Covers a pool robot's track and holds the outer ends of its axles. Datum: robot centre; x along travel, z up from the track line, y outward; mm.

- Roller bushes: x ±172, z 40; 16 across, y 198 to 209, with a 2.4 wide key on top. Each takes 260 N toward the middle in running, 520 at stall.
- Pulley hub: x 0, z 132; 15 across, ends at y 206, turns at 50 rpm.
- Four posts end at y 194 and take 4.2 mm screws with 8 mm heads: x ±67, z 118 (a 2 thick guard lies on these) and x ±133, z 41.5 (tips 7.9 across). The lower pair's spacing scatters by ±0.4.
- Four wall tongues, 10 × 2.1, reach y 205 at z 15, x ±36 and ±108.
- A brush pinion at z 22.3 ends at y 193.5 and must stay in.
- Within x ±45, handle arms swing above z 180.
- Sun, sand, knocks. Fitted by hand. 60,000 a year.

Two round sockets on the lower posts would jam whenever their spacing is off by 0.4 mm. I make one round, 8.1 mm, which places the plate. The other is a slot 1 mm longer, which only keeps it level. The screw holes are 5 mm, so a 4.2 mm screw can follow the same scatter.

The front and rear rollers pull toward each other, so the plate works as a strut between their bushes. It is an ASA shell 2.5 mm thick with a bevelled face out to y 214, and four upright ribs stiffen it. ASA stands the sun and the knocks.

Each bush sits in a boss with a keyway. The pulley's hub runs directly in the plate with about 0.4 mm of play, which lets sand through and saves a bearing. A short rib stands in front of the brush pinion. The tongues enter four slots along the lower edge, and screw heads lie in wells 9.4 mm wide.

The part in CadQuery (millimetres):

```python
"""Side plate, drawn lying: X is the brief's x, Y is its height z, and Z is its y, outward from the robot's centre."""

import math
import cadquery as cq

DRAFT = 0.6
SLOPE = math.tan(math.radians(DRAFT))
SKIN = 2.5
RIB = 1.8
BIG = 4.2  # thread-forming screws
BOSS = {BIG: 9}
HEAD_WELL = 9.4
ROLLER_X, ROLLER_Z = 172, 40
PULLEY_Z = 132
GUIDE_X, GUIDE_Z = 67, 118
WHEEL_R = 30.2
PINION_R = 12.5
BRUSH_Z = ROLLER_Z - WHEEL_R + PINION_R
HUB_D = 15
HUB_OUT = 206
BUSH_D = 16
BUSH_IN = 196
BUSH_END = 209
BUSH_KEY = (2.4, 2.2)
PLAY = 0.4  # on diameter, for bearings that run in sandy water
LOW_SCREW_X, LOW_SCREW_Z, POST_END = 133, 41.5, 194
TONGUES, TONGUE_Z = [(k - 1.5) * 72 for k in range(4)], 15
PLATE_IN, PLATE_EDGE, PLATE_FACE, EAR_FACE = 196.2, 202, 214, 208
POST_SOCKET, POST_SOCKET_DEEP, POST_SOCKET_WALL, POST_SOCKET_LEAD = 8.1, 2.5, 1.75, 0.4
POST_SLOT, PLATE_HOLE = 1, 5  # the slotted socket is this much longer than wide; it and the coarse screw holes take up unequal shrinkage of plate and frame
PLATE_HALF = [(209, 8, 28), (209, 63.7, 32), (42, 91.7, 32), (35.5, 163.5, 37)]
PLATE_FACE_HALF = [(188.5, 28.5, 3), (188.5, 45.5, 14), (21, 73.5, 45), (15, 145.4, 15)]
EAR = [(GUIDE_X, 117, 18), (33, 112, 3), (33, 68, 3), (73, 68, 3)]  # circles
GUARD_T = 2


def mirrored(half):
    """The whole outline from its half at u >= 0."""
    return half + [(-u, v, r) for u, v, r in half[::-1] if u]


def oblong(w, h, r=0, u=0, v=0):
    return [(u + a * w / 2, v + b * h / 2, r) for a, b in ((1, -1), (1, 1), (-1, 1), (-1, -1))]


def outline(corners, z=0, grow=0):
    """A closed wire at height z through rounded corners, moved outward by grow."""
    points = [cq.Vector(u, v, z) for u, v, _ in corners]
    hand = math.copysign(1, sum(a.x * b.y - a.y * b.x for a, b in zip(points, points[1:] + points[:1])))
    bends = []
    for k, point in enumerate(points):
        come, go = (point - points[k - 1]).normalized(), (points[(k + 1) % len(points)] - point).normalized()
        turn = math.atan2(come.cross(go).z, come.dot(go))
        tip = point + (come + go).cross(cq.Vector(0, 0, hand)) * (grow / (1 + come.dot(go)))
        r = corners[k][2] and max(corners[k][2] + grow * math.copysign(1, turn * hand), 0.3)
        run = r * math.tan(abs(turn) / 2)
        bends.append((tip - come * run, tip + (go - come).normalized() * (r / math.cos(turn / 2) - r), tip + go * run))
    edges = []
    for (start, middle, end), following in zip(bends, bends[1:] + bends[:1]):
        if (end - start).Length > 1e-6:
            edges.append(cq.Edge.makeThreePointArc(start, middle, end))
        if (following[0] - end).Length > 1e-6:
            edges.append(cq.Edge.makeLine(end, following[0]))
    return cq.Wire.assembleEdges(edges)


def tiers(corners, *levels):
    """A solid through the outline at each (height, grow)."""
    return cq.Solid.makeLoft([outline(corners, z, grow) for z, grow in levels], True)


def drafted(corners, z0, z1, grow=0, slope=SLOPE):
    """The outline at z0, narrowing toward z1 by the draft."""
    return tiers(corners, (z0, grow), (z1, grow - abs(z1 - z0) * slope))


def peg(d, z0, z1, spot=(0, 0), slope=SLOPE):
    """A boss or core pin, d across at z0, narrowing toward z1."""
    h = abs(z1 - z0)
    return cq.Solid.makeCone(d / 2, d / 2 - h * slope, h, cq.Vector(*spot, z0), cq.Vector(0, 0, z1 - z0))


def band(circles):
    """The corners of the outline of a band laid anticlockwise round circles (u, v, radius)."""
    headings = []
    for (u0, v0, r0), (u1, v1, r1) in zip(circles, circles[1:] + circles[:1]):
        gap = math.hypot(u1 - u0, v1 - v0)
        headings.append(math.atan2(v1 - v0, u1 - u0) - math.asin((r1 - r0) / gap))
    corners = []
    for i, (u, v, r) in enumerate(circles):
        heading = headings[i - 1]
        wrap = (headings[i] - heading) % math.tau
        parts = math.ceil(wrap / 2.2)
        for k in range(parts):
            way, far = heading + wrap * (k + 0.5) / parts, r / math.cos(wrap / parts / 2)
            corners.append((u + far * math.sin(way), v - far * math.cos(way), r))
    return corners


PLATE_SCREWS = [((side * x, z), face - 3.6) for x, z, face in ((GUIDE_X, GUIDE_Z, EAR_FACE), (LOW_SCREW_X, LOW_SCREW_Z, PLATE_FACE)) for side in (-1, 1)]


def plate_body(inset):
    """The side plate's bevelled face and its two ears; inset gives the room inside."""
    edge, face = mirrored(PLATE_HALF), mirrored(PLATE_FACE_HALF)
    main = cq.Solid.makeLoft(
        [
            outline(edge, PLATE_IN, -inset),
            outline(edge, PLATE_EDGE - 0.6 * inset, -inset - 0.2),
            outline(face, PLATE_FACE - inset, -0.3 * inset),
        ],
        True,
    )
    ear = tiers(band(EAR), (PLATE_IN, -inset), (EAR_FACE - 4 - 0.6 * inset, -inset - 0.2), (EAR_FACE - inset, -7 - 0.3 * inset))
    return main.fuse(ear, ear.mirror("YZ"))


rollers = [(-ROLLER_X, ROLLER_Z), (ROLLER_X, ROLLER_Z)]
mouth, datum = POST_END - POST_SOCKET_DEEP, (-LOW_SCREW_X, LOW_SCREW_Z)
slot = oblong(POST_SOCKET + POST_SLOT, POST_SOCKET, POST_SOCKET / 2, LOW_SCREW_X, LOW_SCREW_Z)

# sockets, screw bosses and ribs
inside = cq.Workplane(obj=peg(HUB_D + 5, PLATE_IN + 1, PLATE_FACE, (0, PULLEY_Z), -SLOPE))
for spot in rollers:
    inside = inside.union(peg(BUSH_D + 5, BUSH_IN + 2, PLATE_FACE, spot, -SLOPE))
for spot, seat in PLATE_SCREWS:
    foot = POST_END + (GUARD_T if spot[1] == GUIDE_Z else 0)
    inside = inside.union(peg(BOSS[BIG], foot, PLATE_FACE, spot, -SLOPE))
    inside = inside.union(peg(HEAD_WELL + 4, seat - SKIN, PLATE_FACE, spot, -SLOPE))
for x in (-92, -18, 18, 92):
    inside = inside.union(drafted(oblong(RIB, 170, 0, x, 85), PLATE_FACE, PLATE_EDGE + 1))
inside = inside.union(drafted(oblong(36, RIB + 0.2, 0, 0, BRUSH_Z), PLATE_FACE, POST_END))  # keeps the brush pinion in
room = (
    cq.Workplane("XY", origin=(0, 0, POST_END))
    .box(500, 400, PLATE_IN - POST_END, centered=(True, True, False))
    .union(plate_body(SKIN / 2))
)
inside = inside.intersect(room)

plate = cq.Workplane(obj=plate_body(0)).cut(plate_body(SKIN)).union(inside)
for x, z in rollers:
    plate = plate.cut(peg(BUSH_D + 0.2, BUSH_IN + 2, BUSH_END + 0.5, (x, z)))
    plate = plate.cut(drafted(oblong(*BUSH_KEY, 0, x, z + BUSH_D / 2), BUSH_IN + 2, BUSH_END - 4.5, 0.15))
plate = (
    plate.cut(peg(HUB_D + PLAY + 0.1, PLATE_IN, HUB_OUT + 2, (0, PULLEY_Z)))
    .cut(peg(HUB_D + PLAY + 1.2, PLATE_IN + 1, PLATE_IN + 1.8, (0, PULLEY_Z), 0.8))
)
# sockets on the frame's lower posts: the round one places the plate, the slotted one keeps it level
plate = (
    plate.union(peg(POST_SOCKET + 2 * POST_SOCKET_WALL, mouth, PLATE_FACE - 4, datum, -SLOPE))
    .union(drafted(slot, mouth, PLATE_FACE - 4, POST_SOCKET_WALL, -SLOPE))
    .cut(peg(POST_SOCKET, mouth, POST_END, datum))
    .cut(peg(POST_SOCKET + 2 * POST_SOCKET_LEAD, mouth, mouth + 0.6, datum, 0.8))
    .cut(drafted(slot, mouth, POST_END))
    .cut(drafted(slot, mouth, mouth + 0.6, POST_SOCKET_LEAD, 0.8))
)
for spot, seat in PLATE_SCREWS:
    plate = plate.cut(peg(HEAD_WELL, seat, PLATE_FACE + 1, spot, -0.1))
    plate = plate.cut(peg(PLATE_HOLE, seat, POST_END, spot, -SLOPE))
for x in TONGUES:
    plate = plate.cut(drafted(oblong(11, 2.7, 0, x, TONGUE_Z), PLATE_EDGE, PLATE_FACE, slope=-SLOPE))
for side in (-1, 1):
    plate = plate.cut(drafted(oblong(50, 12, 3, side * 178, 7.5), PLATE_IN, PLATE_FACE, slope=-SLOPE))

result = plate
```
